Turned by hand, often in wet gloves, this nut pulls a dispenser down onto a glass bottle with a GL 45 thread (DIN 168, pitch 4 mm; 45.4 mm major and 42.7 mm minor diameter in the nut). Measured upward from the bottle's rim, the dispenser has a flange 42 mm across from 0 to 4 mm, then a 38 mm shank with a 1 mm O-ring centred at 6 mm in a groove of 36.65 mm root, and a wider housing from 8.4 mm up; the nut is fitted over the shank from above, before the housing, and must swivel on it with a light drag. Reagent splashes and steam at 121 °C reach it, and 10,000 are made a year.

Polypropylene stands the splashes and the steam. The nut is moulded with a plain bore and the GL 45 thread is cut on the lathe, so the mould opens straight.

The thread fills the lowest 22 mm. Above it a relief of 45.6 mm lets the tool run out.

The inward lip is 4 mm thick and ends 0.4 mm below the housing. Its 38.4 mm bore passes the shank and, with its draft, leaves 0.89 mm for the 1 mm ring: an 11% squeeze, enough for a light drag. The ring stands 38.65 mm across, so a square lip coming down would shave it. A 20° lead-in, 1 mm high, opens the lip's lower edge to 39.2 mm.

Twelve ribs, about 56 mm across, give wet gloves a grip.

CAD program (FreeCAD, mm):

```python
"""Bottle nut. z = 0 is its lower edge; the bottle's rim lies at z = 24.5."""

from math import radians, sqrt, tan
import FreeCAD as App
import Part
from FreeCAD import Vector

DRAFT = 0.5
PLAY = 0.2
RIBS = 12
SLOPE = tan(radians(DRAFT))
NUT_D, NUT_RIB_D, NUT_H, NUT_LIP, RIB_FOOT = 52, 56, 32.5, 4, 2.5
GL_MAJOR, GL_MINOR, GL_PITCH, GL_FLAT, GL_L, GL_RELIEF = 45.4, 42.7, 4, 1.2, 22, 45.6
NUT_LEAD, NUT_LEAD_ANGLE = 1, 20  # leads the lip over the shank's O-ring
BLOCK_D = 38


def turned(*points):
    """Revolves an outline of (radius, z) about the Z axis."""
    outline = Part.makePolygon([Vector(x, 0, z) for x, z in points + points[:1]])
    return Part.Face(outline).revolve(Vector(0, 0, 0), Vector(0, 0, 1), 360)


def ribbed(d, rib_d, crest, height, blend):
    """A drafted drum with grip ribs."""
    tip = rib_d / 2
    # the rib's flank falls back 3 mm while it widens by 1.5 mm
    flank = Vector(1, 2, 0).normalize()
    along = Vector(2, -1, 0).normalize()
    reach = flank.dot(Vector(tip, crest / 2, 0)) + blend
    centre = flank * reach + along * sqrt((d / 2 + blend) ** 2 - reach ** 2)
    inward = (centre * -1).normalize()

    def section(z):
        """The outline at height z; the blends keep their centres as the walls lean in."""
        inset = z * tan(radians(0.7))
        radius = blend + inset
        half = [
            Vector(tip - inset, crest / 2 - inset * (sqrt(5) - 1) / 2, 0),
            centre - flank * radius,
            centre + (inward - flank).normalize() * radius,
            centre + inward * radius,
        ]
        rib = [Vector(v.x, -v.y, z) for v in reversed(half)] + [Vector(v.x, v.y, z) for v in half]
        ribs = []
        for i in range(RIBS):
            turn = App.Rotation(Vector(0, 0, 1), i * 360 / RIBS)
            ribs.append([turn.multVec(v) for v in rib])
        edges = []
        for i, q in enumerate(ribs):
            between = App.Rotation(Vector(0, 0, 1), (i + 0.5) * 360 / RIBS)
            edges += [
                Part.Arc(q[0], q[1], q[2]).toShape(),
                Part.LineSegment(q[2], q[3]).toShape(),
                Part.LineSegment(q[3], q[4]).toShape(),
                Part.LineSegment(q[4], q[5]).toShape(),
                Part.Arc(q[5], q[6], q[7]).toShape(),
                Part.Arc(q[7], between.multVec(Vector(d / 2 - inset, 0, z)), ribs[(i + 1) % RIBS][0]).toShape(),
            ]
        return Part.Wire(edges)

    return Part.makeLoft([section(0), section(height)], True, True)


threaded = True

r, rib, under = NUT_D / 2, NUT_RIB_D / 2 + 0.2, NUT_H - NUT_LIP
minor, major, lip = GL_MINOR / 2, GL_MAJOR / 2, BLOCK_D / 2 + PLAY
lead = lip + (NUT_LIP - NUT_LEAD) * SLOPE
mouth = GL_FLAT / 2 + (major - minor + 0.2) * tan(radians(30))
profile = Part.makePolygon([
    Vector(minor - 0.2, 0, -mouth),
    Vector(major, 0, -GL_FLAT / 2),
    Vector(major, 0, GL_FLAT / 2),
    Vector(minor - 0.2, 0, mouth),
    Vector(minor - 0.2, 0, -mouth),
])
helix = Part.Wire(Part.makeHelix(GL_PITCH, GL_PITCH, major))
groove = helix.makePipeShell([profile], True, True)
p = ribbed(NUT_D, NUT_RIB_D, 2, NUT_H, blend=3).common(
    turned((minor + under * SLOPE, 0), (r + 0.2, 0), (rib, RIB_FOOT), (rib, NUT_H - 3), (r - 0.2, NUT_H),
           (lip, NUT_H), (lead, under + NUT_LEAD), (lead + NUT_LEAD * tan(radians(NUT_LEAD_ANGLE)), under), (minor, under))
)
if threaded:
    # relief, as the thread is chased and not moulded
    p = p.cut(Part.makeCylinder(GL_RELIEF / 2, under - GL_L, Vector(0, 0, GL_L)))
    for turn in range(-1, GL_L // GL_PITCH + 1):
        p = p.cut(groove.translated(Vector(0, 0, turn * GL_PITCH)))

result = p
Part.show(result)
```
